A small-parts gripper reports "shut" through a plain proximity switch of 3 mm diameter. The switch needs a mount on the gripper's end face.

- Datum: the end face's vertical centreline, and the mounting face above it.
- The end face is 26 mm wide and has two M2 threads, both 10.9 mm below the mounting face: one 3.2 mm to the front of the centreline, one 1 mm to the rear.
- The switch stands upright, its axis 2.4 mm out from the end face and 4.5 mm to the rear, above the spot where the jaw's flag stops.
- Jaws travel out past the end face from 18.8 mm downward. Keep above that.
- The switch must be adjustable in height without the mount coming loose.
- Loads: switch and lead only. Yearly need: 10,000.

There are two threads and two jobs, so each screw gets one. The front screw passes through solid material and holds the bracket. The rear one crosses a slit and squeezes the switch, so the bracket stays put while the switch is set.

The slit is 1.2 mm wide. It starts just in front of the clamp screw, runs through the 3.05 mm seat and leaves at the rear end, so that the outer leg can bend in. That leg is 3 mm thick. The inner one is thin, but lies against the gripper.

At 10,000 a year I mould it in glass-filled nylon, 16.5 x 6 x 5 mm, with a 1 degree draft. The slit is wide enough to be moulded too, so no saw cut is needed. The front end is cored, which leaves walls of 1.3 mm there instead of a thick lump. At 13.4 mm its underside clears the jaws.

CAD program (CadQuery, mm):

```python
"""Switch bracket. The origin is the middle of the gripper's mounting face, z up and y to the rear; the end face lies at x = -20."""

import cadquery as cq

CLEAR = {2: 2.4, 2.5: 2.9, 3: 3.4, 4: 4.5, 6: 6.6}  # ISO 273 medium
SHEET_R = 0.5  # corners of the bracket and of its cored pocket
DRAFT = 1
LEFT = (-1, 0, 0)
BACK = (0, 1, 0)

B_LENGTH = 40
B_END = B_LENGTH / 2
B_BRACKET, B_BRACKET_TOP, B_BRACKET_Y = (6, 16.5, 5), 8.4, -9.5
B_BRACKET_SCREW_Y, B_BRACKET_WALL = (-3.2, 1), 1.3  # one screw holds, one clamps; the front end is cored
B_SENSOR_X, B_SENSOR_Y, B_BRACKET_SLIT = -22.4, 4.5, (1.2, -0.8)  # over the shut jaw's flag; the slit's width and root
B_SWITCH = 3.05  # seat of a 3 mm proximity switch
B_BRACKET_LEVEL, B_BRACKET_X = B_BRACKET_TOP + B_BRACKET[2] / 2, -B_END - B_BRACKET[0]


def plan(depth):
    """Sketches in x and y, at a depth under the mounting face; extrudes upward."""
    return cq.Workplane("XY", origin=(0, 0, -depth))


def end(x):
    """Sketches in y and depth; extrudes toward the left."""
    return cq.Workplane(cq.Plane(origin=(x, 0, 0), xDir=BACK, normal=LEFT))


def span(u0, u1, v0, v1, r):
    """A rounded rectangle by its limits."""
    return (
        cq.Sketch()
        .push([((u0 + u1) / 2, (v0 + v1) / 2)])
        .rect(abs(u1 - u0), abs(v1 - v0))
        .reset()
        .vertices()
        .fillet(r)
    )


def b_bracket_clamp():
    """The switch's seat, and a slit that is open at the end, so that it squeezes."""
    base = plan(B_BRACKET_TOP + B_BRACKET[2]).center(B_SENSOR_X, B_SENSOR_Y)
    slit = base.slot2D(2 * (B_SENSOR_Y - B_BRACKET_SLIT[1]), B_BRACKET_SLIT[0], 90).extrude(B_BRACKET[2], taper=DRAFT)
    seat = base.circle(B_SWITCH / 2).extrude(B_BRACKET[2])
    return slit.union(seat)


(thick, length, high), wall = B_BRACKET, B_BRACKET_WALL
body = (
    end(-B_END)
    .placeSketch(span(B_BRACKET_Y, B_BRACKET_Y + length, B_BRACKET_TOP, B_BRACKET_TOP + high, SHEET_R))
    .extrude(thick, taper=DRAFT)
)
pocket = (
    end(-B_END)
    .placeSketch(
        span(B_BRACKET_Y + wall, B_BRACKET_Y + high - wall, B_BRACKET_TOP + wall, B_BRACKET_TOP + high - wall, SHEET_R)
    )
    .extrude(thick - wall, taper=DRAFT)
)
holes = (
    cq.Workplane("YZ", origin=(B_BRACKET_X, 0, -B_BRACKET_LEVEL))
    .pushPoints([(y, 0) for y in B_BRACKET_SCREW_Y])
    .circle(CLEAR[2] / 2)
    .extrude(thick)
)

result = body.cut(pocket).cut(b_bracket_clamp()).cut(holes)
```
